A steriliser may heat only when its lid is screwed down. A switch on the deck senses this: as the lid descends, an adjustable bolt on the lid presses the switch's plunger. This piece carries the bolt.

- The lid's edge is a 316L ring, 334 mm outside, with a straight wall from 0.5 to 14 mm above its lower face.
- The bolt is M6 × 16, head down, 198.5 mm from the lid's centre. Its head is 4 mm high and ends about 1 mm above the ring's lower face. It is set by turning and held by one thin nut on top.
- A 36 mm post stands to one side, its centre 36 mm from the bolt's radial line.
- A hand may knock the bolt with 100 N, up or down.
- Hot, wet surroundings.
- 600 a year, one per lid.

The bolt stands 31.5 mm outside the ring, so a short flat tongue is enough. It is 16 wide and 4 thick. A 100 N knock bends it at the ring with 100 × 31.5 / 42.7 = 74 MPa, well within 304 stainless; at 2 mm thick it would be four times that, and the tongue would stay bent.

The inner end is cut to the ring's 167 mm radius, so it sits against the wall without a gap and can be welded along its whole width. The outer end is rounded about the bolt, which leaves no corner to catch a sleeve. The tongue passes the post with about 10 mm to spare.

The hole is tapped M6, so the bolt can be turned to its height and needs only the one nut to lock it. The blank is laser cut and needs no bend.

CAD program (build123d, mm):

```python
"""Striker. On the lid's ring. Its bolt is set to close the switch once the gasket is squeezed by 1.

The origin is on the lid's axis, level with the tongue's underside, which is welded 8 mm above the ring's lower face.
"""

from math import hypot
from build123d import *

POST_X = 195
LID_R = 167
SWITCH_Y = -37
STRIKER_W = 16
STRIKER_T = 4
STRIKER_X = hypot(POST_X, SWITCH_Y)
Z = Vector(0, 0, 1)


def at(point, z_dir=Z, x_dir=None):
    return Plane(origin=Vector(point), x_dir=x_dir, z_dir=z_dir).location


def holes(places, d, depth=None, way=Z):
    """Drills the piece in hand from points on a face that looks along way."""
    with Locations(*[at(p, way) for p in places]):
        Cylinder(d / 2, 2 * (depth or 4), mode=Mode.SUBTRACT)


def striker_plate():
    with BuildPart() as plate:
        with BuildSketch():
            SlotCenterPoint((STRIKER_X / 2, 0), (STRIKER_X, 0), STRIKER_W)
            Circle(LID_R, mode=Mode.SUBTRACT)
        extrude(amount=STRIKER_T)
    return plate.part


part = striker_plate()
places = [(STRIKER_X, 0)]
d = 6
depth = STRIKER_T

with BuildPart() as unit:
    add(part)
    holes(places, d, depth)

result = unit.part
```
